Four posts hang a battery and cargo tray below a drone's hub. We need 160 posts a year.

The tray's top face is zero and the hub plate's underside is at 160 mm. A threaded end piece closes each end of the post: its flange takes 3 mm of that height, its shank goes 23 mm inside, and a 3 mm pin crosses it 18 mm from the post's end. A single M5 screw on the axis holds each joint, so the joint must resist rocking by its width.

The tray is flat to 14.6 mm from the post's axis, and a battery slides past at 19 mm. Each post sees up to 70 N of pull in a climb, 267 N of push in a hard landing, and 35 N sideways. It must be light and stand rain.

Between the two flanges 160 - 6 = 154 mm is left, and that is the length.

The loads are small: 267 N on this section makes about 2 MPa. What matters is width, because one screw at each end can't stop a narrow post from rocking. I take 28 mm outside diameter, nearly all that the flat of the tray allows, and it passes the battery with 5 mm to spare.

A 1.5 mm wall keeps it light and still gives the pins something to bear on. That is stock 6061-T6 tube, sawn to length, cross-drilled and anodised.

The 3 mm pin holes go through both walls, 18 mm from each end. The post is the same both ways up.

The model, in CadQuery:

```python
"""Post. Its lower end lies at z = 0, which is 3 mm above the tray's top face."""

import cadquery as cq

ARM_Z, TRAY_Z = 492, 330  # heights above the ground: underside of the arms, top of the tray
PLATE_T = 2
LOWER_Z = ARM_Z - PLATE_T
PIN_D = 3
POST_D = 28
POST_WALL = 1.5
INSERT_FLANGE = 3
INSERT_PIN = 21
POST_L = LOWER_Z - TRAY_Z - 2 * INSERT_FLANGE
d = POST_D
wall = POST_WALL
length = POST_L
cross_holes = (INSERT_PIN - INSERT_FLANGE, POST_L - INSERT_PIN + INSERT_FLANGE)
cross_d = PIN_D

pins = (
    cq.Workplane("XZ")
    .pushPoints([(0, z) for z in cross_holes])
    .circle(cross_d / 2)
    .extrude(d, both=True)
)

result = (
    cq.Workplane("XY")
    .circle(d / 2)
    .circle(d / 2 - wall)
    .extrude(length)
    .cut(pins)
)
```
